Each side of a white robot body gets a dark upright accent strip. It crosses the level seam between two fixed panels and hides part of it.

Heights are from the floor, radii from the robot's upright axis.
- The body's outer radius is 219 mm at 397 high, 212 at 490, 209 at 600 and 209.5 at 735
- The seam to cover is at 614 high
- An upright seam lies at the exact side of the robot; the panel behind it comes off for service, so the strip must stay wholly in front of it
- The strip may stand at most 5 mm proud, with no holes or screws in sight
- One shape should serve left and right
- Knocks from trolleys and daily wiping
- 2,000 strips a year

The body is curved both ways here. Between 405 and 770 mm high its outline hollows by about 5 mm, and across the strip it is round. A flat strip bent on would keep pulling away in the middle of its height and along its long edges, so I mould it to the shape.

It is dark polycarbonate, 2 mm thick: tough against knocks and coloured through, so scratches don't show white. Wipes with strong disinfectant are still to be tested on it.

The outline is a slot shape, 30 mm wide and 365 mm high, with round ends that leave no corner to catch a cloth. It is the same on both sides of its centre line, so one mould serves left and right.

Foam tape, 0.8 mm thick, holds it without holes, and also evens out a small step between the two panels. The strip's back is therefore offset 0.8 mm from the body, and its face stands 2.8 mm proud.

CAD program (CadQuery, mm):

```python
"""Side insert, drawn centred on +X, the robot's exact side; the front is -Y and the floor is at z = 0.

On the robot each strip is turned 4.4 degrees about the upright axis toward the front, so that its rear edge ends about 1 mm ahead of the upright seam."""

import math
import cadquery as cq

BODY = [(242, 238), (229, 317), (219, 397), (212, 490), (209, 600), (209.5, 735), (211, 870)]
INSERT_W, INSERT_Z0, INSERT_Z1, INSERT_T = 30, 405, 770, 2
TAPE = 0.8
FAR = 300  # beyond the skin


def inset(outline, depth):
    """A (radius, height) outline moved inward by depth, measured square to it."""
    near = [(outline[max(k - 1, 0)], outline[min(k + 1, len(outline) - 1)]) for k in range(len(outline))]
    return [(r - depth * round(math.hypot(1, (b[0] - a[0]) / (b[1] - a[1])), 2), z) for (r, z), (a, b) in zip(outline, near)]


def round_body(outline, depth):
    """The solid inside this outline, less depth."""
    points = inset(outline, depth)
    run = [sum(math.dist(a, b) for a, b in zip(points, points[1:k + 1])) / FAR for k in range(len(points))]
    return (
        cq.Workplane("YZ")
        .spline(points, parameters=run)
        .lineTo(0, points[-1][1])
        .lineTo(0, points[0][1])
        .close()
        .revolve(360, (0, 0), (0, 1))
    )


wall = round_body(BODY, -INSERT_T - TAPE).cut(round_body(BODY, -TAPE))

strip = (
    cq.Workplane("YZ", origin=(0, 0, (INSERT_Z0 + INSERT_Z1) / 2))
    .slot2D(INSERT_Z1 - INSERT_Z0, INSERT_W, 90)
    .extrude(FAR)
)

result = wall.intersect(strip)
```
